Please design a side plate that joins three bars of a figure's spine and, on the right flank, carries the emergency stop. One design should serve both flanks.

Datum is the front edge of the chest's side plate, and the underside of the spine's floor. Bars 20 mm thick run forward, centred at heights 25 and 120 mm, with 6.6 mm cross holes at 35 and 140 mm. A 20 mm round bar at height 70 mm has one at 140 mm. All outer faces are flush, and screws enter from inside. The upper bar may pull with 1.5 kN.

The stop box is 68 mm square, centred 115 mm forward at height 70 mm. Its M4 screws stand at 88 mm forward, 97 mm high, and at 142 mm forward, 43 mm high. A valve unit overhangs the bars at height 140 mm, from 6 to 114 mm forward. Two pieces, indoors.

The stop box needs a flat seat with threads that don't break through to the bars, and the bars need a stiff tie. A 15 mm plate of 6061-T6 does both. The blind M4 threads are 10 mm deep, and their drill points end inside the plate.

Five M6 threads go right through, four for the flat bars and one for the round one. With the screws 105 mm apart, 1.5 kN on the upper bar puts about 1.55 kN on each upper screw, or 77 MPa on its stress area.

The top edge stops at 139 mm, 1 mm under the valve unit. The plate runs from 2 mm to about 180 mm forward, so the stop box is backed over its whole width. The front edge slopes. On the left flank the M4 holes face the bars and stay hidden, so one laser-cut part fits both sides.

The model, in build123d:

```python
"""Rail block.

Forward is -Y and up is Z. The brief's datum, the chest plate's front edge and the floor's underside, lies at y = -105, z = -70.
x = 0 is the middle of the plate's thickness, and the stop box sits on the +X face.
"""

from build123d import *

X = Vector(1, 0, 0)
PITCH = {3: 0.5, 4: 0.7, 5: 0.8, 6: 1, 8: 1.25, 10: 1.5, 12: 1.75, 16: 2}
THREAD_DEPTH = {3: 8, 4: 11, 5: 14, 6: 17, 8: 22, 10: 25}
FLOOR_TOP = -60
FLOOR_T = 10
FLOOR_BOTTOM = FLOOR_TOP - FLOOR_T
RAIL_TOP, UPPER_H, LOWER_H = 70, 40, 30
UPPER_Z, LOWER_Z = RAIL_TOP - UPPER_H / 2, FLOOR_TOP + LOWER_H / 2
RAIL_Z = (UPPER_Z, LOWER_Z)
CHEST_FRONT = -105
CLAMP_T, CLAMP_FRONT, CLAMP_SCREWS = 15, -275, (-140, -245)
STOP_Y = -220
STOP_SCREWS = ((27, 27), (-27, -27))


def outline(corners, mode=Mode.ADD):
    """A polygon of (u, v) or (u, v, radius) corners, in the open sketch."""
    corners = [tuple(c) for c in corners]
    with BuildLine() as line:
        FilletPolyline(*[c[:2] for c in corners], radius=[c[2] if len(c) > 2 else 0 for c in corners], close=True)
    make_face(line.edges(), mode=mode)


def drill(points, along, d, depth, thread=0, ream=False, blind=False, sink=0):
    """Holes that enter at the points. A blind one ends in the drill's point, a blind thread also in two pitches of core hole."""
    run_on = 2 * PITCH[d] if thread and blind else 0
    core = d - PITCH[d] if thread else d
    mouth = [(sink / 2, 0), (d / 2, (sink - d) / 2)] if sink else [(d / 2, 0)]
    end = [(core / 2, depth), (core / 2, depth + run_on)] if run_on else []
    tip = depth + run_on + (0.3 * core if blind else 0)
    rim = [(0, -1), (mouth[0][0], -1), *mouth, (d / 2, depth), *end, (0, tip)]
    tool = Solid.revolve(Face(Wire.make_polygon([(r, 0, z) for r, z in rim])), 360, Axis.Z)
    add([Plane(Vector(p), z_dir=along).location * tool for p in points], mode=Mode.SUBTRACT)


def tapped(points, along, m, through=0):
    drill(points, along, m, through or THREAD_DEPTH[m], thread=m, blind=not through)


with BuildPart() as plate:
    with BuildSketch(Plane.YZ):
        outline([(CHEST_FRONT - 2, FLOOR_BOTTOM, 3), (CHEST_FRONT - 2, RAIL_TOP - 1, 3), (CLAMP_FRONT - 12, RAIL_TOP - 1, 5), (CLAMP_FRONT, FLOOR_BOTTOM, 5)])
    extrude(amount=CLAMP_T / 2, both=True)
    tapped([(CLAMP_T / 2, y, z) for y in CLAMP_SCREWS for z in RAIL_Z] + [(CLAMP_T / 2, CLAMP_SCREWS[1], 0)], -X, 6, CLAMP_T)
    drill([(CLAMP_T / 2, STOP_Y + y, z) for y, z in STOP_SCREWS], -X, 4, 10, thread=4, blind=True)

result = plate.part
```
